Our mower should show the brand's silver from behind, as a band across its grey tail. There is no paint line for plastics, so make the band a part of its own. One per mower, 20,000 a year.

Heights are from the ground, y is to the rear of the drive axle, x from the middle. At 112 mm height the tail's face runs through (x, y) = (0, 541), (118, 536), (187, 509) and (220, 420); at 72 mm through (0, 552), (122, 547), (197, 518) and (224, 422). It is the same on both sides, with the corners blended over about 40 mm.

A crease at 112 bounds the band above. A rubber pad below ends at 73 and stands 6 mm proud; the band must stay behind it, so that the pad takes the bumps. The face has no holes. Sun, rain and a garden hose will reach it.

Silver ASA, coloured through, keeps its colour outdoors without paint. The strip is moulded to the tail's own curve and held by tape 0.1 thick, since the face offers no holes.

In the middle it is about 30 mm high, from 80 to 110, which leaves 7 mm to the pad and stops just short of the crease. At 1.6 mm thick it stands 1.7 proud, more than 4 mm behind the pad's face.

It spans some 425 mm and wraps round both corners, so the band also shows from the sides. The flanks there still lean about 15 degrees to the rearward pull, and a plain two-part mould releases them. Further forward the strip would thin out to a feather edge, which chips and lifts. I cut the ends off on a slant instead, which leaves a small land.

The part in CadQuery (millimetres):

```python
"""Tail strip."""

import math
import cadquery as cq

BOND = 0.1  # adhesive tape under trim
TAIL_STRIP_END = [(420, 76), (470, 76), (436, 104), (436, 115), (420, 115)]  # leaves a land in place of a feather edge
REAR_ROWS = [
    [(0, 493, 186), (100, 491, 186), (152, 480, 186), (170, 408, 186), (171, 345, 186), (172, 320, 186), (180, 262, 186), (180, 136, 186)],
    [(0, 512, 186), (105, 508, 186), (160, 488, 186), (180, 410, 186), (186, 345, 186), (188, 320, 186), (189, 262, 186), (189, 134, 186)],
    [(0, 515, 131), (106, 511, 131), (163, 491, 131), (184, 411, 131), (189, 345, 131), (190, 320, 131), (190, 262, 131), (190, 131, 131)],
    [(0, 530, 128), (112, 525, 128), (175, 501, 128), (207, 415, 128), (213, 345, 128), (214, 320, 128), (215, 262, 128), (215, 130, 128)],
    [(0, 541, 112), (118, 536, 112), (187, 509, 112), (220, 420, 114), (225, 345, 116), (226, 320, 116), (226.2, 262, 116), (226.2, 129, 116)],
    [(0, 552, 72), (122, 547, 72), (197, 518, 72), (224, 422, 72), (226.5, 345, 72), (227, 320, 72), (227, 262, 72), (227, 126.5, 72)],
    [(0, 554, 39), (123, 549, 39), (199, 520, 39), (226, 423, 40), (227.5, 345, 43), (227.6, 320, 44), (227.5, 262, 44.5), (227.5, 125, 44.5)],
]
REAR_ACROSS, REAR_ALONG = (60, 40, 40, 44, 20, 14, 10, 0), (0, 3.5, 4, 6, 6, 12, 0)


def bezier(points, t):
    """The point at t on the Bezier curve with these control points."""
    while len(points) > 1:
        points = [p * (1 - t) + q * t for p, q in zip(points, points[1:])]
    return points[0]


def patch(net):
    """A face from the rows of control points of a Bezier surface."""
    if len(net) == 2:
        return cq.Face.makeRuledSurface(*(cq.Edge.makeBezier(line) for line in net))
    steps = [k / 12 for k in range(13)]
    grid = [[bezier([bezier(line, u) for line in net], v) for u in steps] for v in steps]
    return cq.Face.makeSplineApprox(grid, tol=1e-4, minDeg=3, maxDeg=6)


class Skin:
    """A styled surface: facets through rows of corner points, blended at every crease.
    across, along: how far the blend of each column and of each row reaches into its facets."""

    def __init__(self, rows, across, along):
        half = [[cq.Vector(*p) for p in row] for row in rows]
        self.rows = [[cq.Vector(-p.x, p.y, p.z) for p in row[:0:-1]] + row for row in half]
        self.across, self.along = list(across[:0:-1]) + list(across), list(along)
        r = self.rows
        self.normals = {(i, j): (r[i + 1][j + 1] - r[i][j]).cross(r[i][j + 1] - r[i + 1][j]).normalized()
                        for i in range(len(r) - 1) for j in range(len(r[0]) - 1)}
        self.way = math.copysign(1, -sum(n.z for n in self.normals.values()))

    def inward(self, i, j):
        """The step of a corner point that sinks all its facets by one millimetre."""
        near = [self.normals[k] for k in ((i - 1, j - 1), (i - 1, j), (i, j - 1), (i, j)) if k in self.normals]
        step = cq.Vector()
        for _ in range(8):
            step = step + sum((n * (1 - n.dot(step)) for n in near), cq.Vector()) * (1 / len(near))
        return step * self.way

    @staticmethod
    def blends(lines, reach):
        """Weights on the corner points for each flat and each blend along these lines."""
        spans, last = [], {0: 1}
        for k in range(len(reach) - 1):
            length = sum((line[k + 1] - line[k]).Length for line in lines) / len(lines)
            a, b = reach[k] / length, reach[k + 1] / length
            flat = a + b < 0.85
            a, b = (a, b) if flat else (a / (a + b), b / (a + b))
            start, end = {k: 1 - a, k + 1: a}, {k: b, k + 1: 1 - b}
            spans += [[last, {k: 1}, start]] * (reach[k] > 0) + [[start, end]] * flat
            last = end
        return spans

    def patches(self, depth):
        """The control points of every patch at a depth under the surface."""
        net = [[p + self.inward(i, j) * depth for j, p in enumerate(row)] for i, row in enumerate(self.rows)]
        us, vs = self.blends(self.rows, self.across), self.blends(list(zip(*self.rows)), self.along)

        def point(v, u):
            return sum((net[i][j] * (a * b) for i, a in v.items() for j, b in u.items()), cq.Vector())

        return [[[point(v, u) for u in uu] for v in vv] for vv in vs for uu in us]

    def sheet(self, depth, near):
        """The surface at a depth, where it passes the shape near."""
        box = near.BoundingBox()
        low, high = (box.xmin, box.ymin, box.zmin), (box.xmax, box.ymax, box.zmax)
        faces = [patch(g) for g in self.patches(depth)
                 if all(min(c) < b and max(c) > a for c, a, b in zip(zip(*(p.toTuple() for line in g for p in line)), low, high))]
        return faces[0].fuse(*faces[1:], glue=True, tol=1e-3)


REAR = Skin(REAR_ROWS, REAR_ACROSS, REAR_ALONG)

outline = (
    cq.Sketch()
    .polygon([(-212, 79.7), (212, 79.7), (217, 110.3), (-217, 110.3), (-212, 79.7)])
    .vertices("<Y").fillet(4)
    .reset()
    .vertices(">Y").fillet(3)
    .reset()
)

ends = (
    cq.Workplane("YZ", origin=(-230, 0, 0))
    .polyline(TAIL_STRIP_END).close()
    .extrude(460)
    .edges(cq.selectors.NearestToPointSelector((0, 436, 104))).fillet(6)
)

blank = (
    cq.Workplane("XZ", origin=(0, 560, 0))
    .placeSketch(outline)
    .extrude(135, taper=0.55)
    .cut(ends)
)

strip = (
    blank
    .split(REAR.sheet(-1.7, blank.val())).solids("<Y")
    .split(REAR.sheet(-BOND, blank.val())).solids(">Y")
)

result = cq.Workplane(obj=strip.val())
```
